Sheet of an 84 mm stator stack for a six-pole servo motor, 336,000 a year. Datum: centre, angles from +x.

- Aluminium housing bored 89.965 to 90.000; the stack must stay tight up to 110 °C
- Rotor 50.6 across, with at least 0.6 clear all round
- Nine coils, each spanning 60°, with one side in each slot; slots every 20° from 0°
- 41 turns of 0.9 wire a coil, about 0.98 over enamel, pulled in from the bore, plus 0.25 paper liners
- Field in the gap about 0.65 T
- A flat tube, 3.9 x 1.9, runs along the stack's back at 90°
- A 3.5 mm screw point enters 3 mm deep at 270°, at mid-length only
- The sheets must hold together as one stack before winding

At this number only a progressive die makes sense, in 0.5 mm M400-50A. Aluminium outgrows steel by 90 × 90 K × 11e-6 = 0.09 mm. In a bore of 90.000 a sheet of 90.09 would have no grip at 110 °C, and one cut 0.02 small would be loose there by 0.02. So the sheet is 90.12 ± 0.02 across, which keeps at least 0.01. The tightest pair, 90.14 in 89.965, stretches the housing by 0.175 at most; that is 0.19%, or some 135 MPa on average, and 6063-T6 yields at 170. The bore of 52 leaves 0.7 to the rotor.

The slot mouth is 2.2 wide, enough for two wires side by side. Teeth are parallel, 4.4 wide. At the bore the slot pitch is 9.1, so the field rises 2.1 times, to about 1.3 T. The slots end at radius 38 and leave a 7 mm yoke.

Five notches, 3 deep, stand at 30°, 90°, 150°, 210° and 330°. Each lies behind a tooth, where the yoke can spare the iron. One carries the tube and three take weld seams. None is at 270°, but twelve sheets at mid-length are turned by 60°, which is three slots. Their notches make a 6 mm pocket for the screw, without a second die.

CAD program (CadQuery, mm):

```python
"""Stator lamination."""

import math
import cadquery as cq

STATOR_D, STATOR_BORE, SHRINK = 90, 52, 0.12  # shrink +- 0.02; the housing outgrows the stack by 0.09 at 110 C
SHEET_T = 0.5
SLOTS, TOOTH_W, SLOT_MOUTH, SLOT_CORNER = 18, 4.4, 2.2, 1.5
TIP_R, NECK_R, SLOT_BOTTOM_R = 27, 28, 38
NOTCH_ANGLES, NOTCH_W, NOTCH_DEPTH = (-30, 30, 90, 150, 210), 5, 3  # for the weld seams, the flat tube and, in the turned sheets, the screw


def slope(degrees):
    return math.tan(math.radians(degrees))


def outline(*corners):
    """A closed sketch. A corner's third number rounds it."""
    points = [corner[:2] for corner in corners]
    sketch = cq.Sketch().polygon(points + points[:1])
    for x, y, size in (corner for corner in corners if len(corner) == 3):
        sketch = sketch.reset().vertices(cq.selectors.NearestToPointSelector((x, y, 0))).fillet(size)
    return sketch.reset()


def slot_half_width(r):
    return r * slope(180 / SLOTS) - TOOTH_W / 2 / math.cos(math.pi / SLOTS)


def mirrored(half):
    return half + [(x, -y, *r) for x, y, *r in reversed(half)]


SLOT = mirrored([(STATOR_BORE / 2 - 1, SLOT_MOUTH / 2, 0.3), (TIP_R, SLOT_MOUTH / 2, 0.3), (NECK_R, slot_half_width(NECK_R), 0.3),
                 (SLOT_BOTTOM_R, slot_half_width(SLOT_BOTTOM_R), SLOT_CORNER)])
NOTCH = mirrored([(STATOR_D / 2 + 1, NOTCH_W / 2 + 0.5), (STATOR_D / 2 - NOTCH_DEPTH, NOTCH_W / 2 - 0.5, 0.8)])

slot = cq.Workplane("XY").placeSketch(outline(*SLOT)).extrude(SHEET_T)
notch = cq.Workplane("XY").placeSketch(outline(*NOTCH)).extrude(SHEET_T)

lamination = cq.Workplane("XY").circle((STATOR_D + SHRINK) / 2).circle(STATOR_BORE / 2).extrude(SHEET_T)
for i in range(SLOTS):
    lamination = lamination.cut(slot.rotate((0, 0, 0), (0, 0, 1), i * 360 / SLOTS))
for angle in NOTCH_ANGLES:
    lamination = lamination.cut(notch.rotate((0, 0, 0), (0, 0, 1), angle))

result = lamination
```
